Two compression springs work side by side in a switch mechanism. They need a part that holds them straight and passes their push to a cam; 30,000 a year.

Datum is the shaft's axis. The cam's pin, 6 mm thick, runs on an 18 mm radius and swings 58° to each side of the line to a fixed anchor pin. The anchor is 8 mm thick and 61 mm away. The part turns on the cam pin, between two plates 3.4 mm apart, and must stay aligned with the anchor while sliding past it. The pins are 53.7 mm apart at rest and 43 mm at dead centre.

Each spring measures 16.5 mm outside and 11.1 mm inside and pushes with up to 460 N. At rest it is 37.7 mm long. Its far end bears on a loose 3 mm seat, pierced to suit, which leans on the anchor.

The shaft is 14 mm thick. Two posts, 8 mm thick, stop the cam at the ends of its swing and cross the part's plane; they stand 24 mm from the datum, 83.6° to each side of the line to the anchor. Beyond the anchor, the housing's wall stands 73.9 mm from the datum. Expect 16,000 greased strokes.

Everything this part does lies in one plane, between cam plates 3.4 mm apart, so it is a flat fork of 3 mm sheet. It is pierced and blanked from S235 and zinc plated. The eye bears on the cam pin with 920 / (6 × 3) = 51 MPa, which mild steel carries.

Each prong is 10 mm wide. Its diagonal, √(10² + 3²) = 10.4 mm, just fits the 11.1 mm bore of a spring and keeps it from bowing. The prongs stand 8.15 mm apart and slide along the 8 mm anchor, which keeps the fork aimed at it.

They end 55 mm from the eye. At rest this is 1.3 mm past the anchor's centre, so the fork never lets go. At dead centre the tips reach 18 + 55 = 73 mm, 0.9 mm short of the housing's wall. About 10° to either side of it the fork is tilted and its outer corner reaches 73.4 mm, which leaves 0.5 mm.

The springs push on a shoulder 35 mm wide, 9 mm from the eye. Its back slopes away on both sides and passes the shaft with about 1 mm to spare and the cam's posts with about 0.5 mm; square corners would hit them.

CAD program (FreeCAD, mm):

```python
"""Spring guide. Its eye turns on the cam pin; its two prongs carry a spring each and slide past the anchor pin.
The origin is the eye's centre, not the shaft's axis; the prongs point toward -y."""

import math

import FreeCAD as App
import Part
from FreeCAD import Vector

RUN = 0.15
ANCHOR_D = 8
CAM_PIN_D = 6
GUIDE_T, GUIDE_W, GUIDE_NECK, GUIDE_L = 3, 10, 9, 55
SEAT = (35, 16)
COIL_X = (ANCHOR_D + RUN + GUIDE_W) / 2


def outline(*corners):
    """A polygon; a corner's third number is its radius."""
    points = [Vector(x, y, 0) for x, y, r in corners]
    arcs = []
    for i, (x, y, r) in enumerate(corners):
        p = points[i]
        u = (points[i - 1] - p).normalize()
        v = (points[(i + 1) % len(points)] - p).normalize()
        angle = u.getAngle(v) / 2
        length = r / math.tan(angle)
        middle = p + (u + v).normalize() * (r / math.sin(angle) - r)
        arcs.append((p + u * length, middle, p + v * length))
    edges = []
    for i, arc in enumerate(arcs):
        edges.append(Part.Arc(*arc).toShape())
        edges.append(Part.LineSegment(arc[2], arcs[(i + 1) % len(arcs)][0]).toShape())
    return Part.Face(Part.Wire(edges))


def both(*half):
    """Corners of the +x side, followed by their mirror images."""
    return [*half, *[(-x, *rest) for x, *rest in half[::-1]]]


inner, outer, half = COIL_X - GUIDE_W / 2, COIL_X + GUIDE_W / 2, SEAT[0] / 2
profile = outline(*both((inner, -GUIDE_NECK, 0.5), (inner, -GUIDE_L, 0.8), (outer, -GUIDE_L, 3), (outer, -GUIDE_NECK, 0.5),
                        (half, -GUIDE_NECK, 0.6), (half, -5.5, 1), (2, 6.7, 5)))
profile.translate(Vector(0, 0, -GUIDE_T / 2))
guide = profile.extrude(Vector(0, 0, GUIDE_T))
guide = guide.cut(Part.makeCylinder((CAM_PIN_D + RUN) / 2, GUIDE_T + 2, Vector(0, 0, -GUIDE_T / 2 - 1)))

result = guide
Part.show(result)
```
